A sprung plate in a manikin's chest is pushed down 60 mm by rescuers, with up to 500 N, sometimes 30 mm off centre toward head or feet. Design the fixed block that keeps it level and ends its stroke both ways.

Datum: the top of the base plate, at the chest's centre.
- The block is screwed on from below with two M4 screws at x = ±12.
- The plate's underside is at 107 mm at rest and 47 mm at full depth.
- Two 12 mm rods hang from the plate at x = ±29, cut to the length you need. Each has a buffer ring, 20 mm across and 3 mm thick, at both ends. Below the lower one, a washer and screw head add 4 mm.
- The base has 22 mm holes under the rods; the trunk's floor is 54 mm below the datum.
- Bushes: lined, 12 x 14 x 10 mm, two a rod.
- A depth sensor, 9.5 mm round and 90 mm long, is clamped upright on the centre. The base has an 11 mm hole there, for its lower end.

Dry, indoors. 200 a year.

Height follows from the stroke. At full depth the plate is at 47 mm, and its 3 mm buffers must then touch, so the top lies at 44 mm.

The rods should be guided over as much length as possible, but they come down through the base. A guided length of 28 mm makes them 94 mm long, and at full depth their screw heads stop about 3 mm above the floor. Pockets of 21 mm, 16 mm deep from below, take the lower buffers; their roofs end the upward stroke.

The bushes sit at both ends of the 28 mm, with centres 17 mm apart. A push of 500 N, 30 mm off centre, loads each with 500 x 30/17/2 = 440 N, or 3.7 MPa. At a friction of 0.1 the rods would jam only beyond 85 mm off centre.

The block is 84 by 26 mm, milled from aluminium, with both bush bores reamed from the top so that the rods stay parallel. The sensor stands in a 9.6 mm bore between them, held by an M4 set screw from the side.

The model, in FreeCAD:

```python
"""Guide block."""

import FreeCAD as App
import Part
from FreeCAD import Vector

LEFT, RIGHT = 1, -1
SIDES = (LEFT, RIGHT)
TRUNK_WALL = 5


class Bore:
    """A drilled hole."""

    def __init__(
        self,
        at,
        way,
        d,  # of the thread, if it is tapped
        depth,
        thread=0,  # tapped so deep
        sink=0,  # countersunk to this diameter
    ):
        self.at = at
        self.way = way
        self.d = d
        self.depth = depth
        self.thread = thread
        self.sink = sink


UP = Vector(0, 0, 1)
DOWN = Vector(0, 0, -1)
FOOTWARD = Vector(0, -1, 0)
PITCH = {2: 0.4, 3: 0.5, 4: 0.7, 5: 0.8, 6: 1, 8: 1.25, 10: 1.5}
LEAD_IN = 0.5


def both(*spots):
    """Each spot on the left and on the right."""
    return [(side * x, *rest) for x, *rest in spots for side in SIDES]


CHASSIS_T = 4
BASE_T = 5
DECK = TRUNK_WALL + CHASSIS_T
PILLAR_L = 45
CHEST_STROKE = 60
PRESSURE_Z = 166
BASE_Z = DECK + PILLAR_L + BASE_T
GUIDE_X, GUIDE_SPAN, GUIDE_BUSH, GUIDE_POCKET = 29, 28, (14, 10), 21  # each rod runs in two wrapped bushes, one at each end of the span
CHEST_BUFFER = (20, 11.5, 3)
GUIDE_BLOCK = (84, 26, PRESSURE_Z - CHEST_STROKE - CHEST_BUFFER[2] - BASE_Z)
GUIDE_SCREW_X = 12
DEPTH_SENSOR = (9.5, 90)


def rod(d, start, way, length):
    """A cylinder from start along way."""
    return Part.makeCylinder(d / 2, length, start, way)


def oblong(length, width, height, radius):
    """A block with rounded upright edges, centred on the z axis."""
    box = Part.makeBox(length, width, height, Vector(-length / 2, -width / 2, 0))
    upright = [e for e in box.Edges if e.BoundBox.ZLength > height / 2]
    return box.makeFillet(radius, upright)


def drill(shape, bores):
    """Cuts the holes from the shape."""
    holes = [rod(b.d - PITCH[b.d] if b.thread else b.d, b.at, b.way, b.depth) for b in bores]
    threads = [rod(b.d, b.at, b.way, b.thread) for b in bores if b.thread]
    sinks = [Part.makeCone(b.sink / 2, 0, b.sink / 2, b.at, b.way) for b in bores if b.sink]
    for tool in holes + threads + sinks:
        shape = shape.cut(tool)
    return shape


SENSOR_CLAMP_Z = 34
GUIDE_BORES = [
    *[Bore(Vector(x, 0, GUIDE_BLOCK[2]), DOWN, GUIDE_BUSH[0], GUIDE_SPAN + 2, sink=GUIDE_BUSH[0] + 2 * LEAD_IN) for x, in both((GUIDE_X,))],
    *[Bore(Vector(x, 0, 0), UP, GUIDE_POCKET, GUIDE_BLOCK[2] - GUIDE_SPAN) for x, in both((GUIDE_X,))],
    *[Bore(Vector(x, 0, 0), UP, 4, 16, 13) for x, in both((GUIDE_SCREW_X,))],
    Bore(Vector(0, 0, 0), UP, DEPTH_SENSOR[0] + 0.1, GUIDE_BLOCK[2] + 1),
    Bore(Vector(0, GUIDE_BLOCK[1] / 2, SENSOR_CLAMP_Z), FOOTWARD, 4, 12, 10),
]

block = oblong(*GUIDE_BLOCK, 4)
block = drill(block, GUIDE_BORES)

result = block.removeSplitter()
Part.show(result)
```
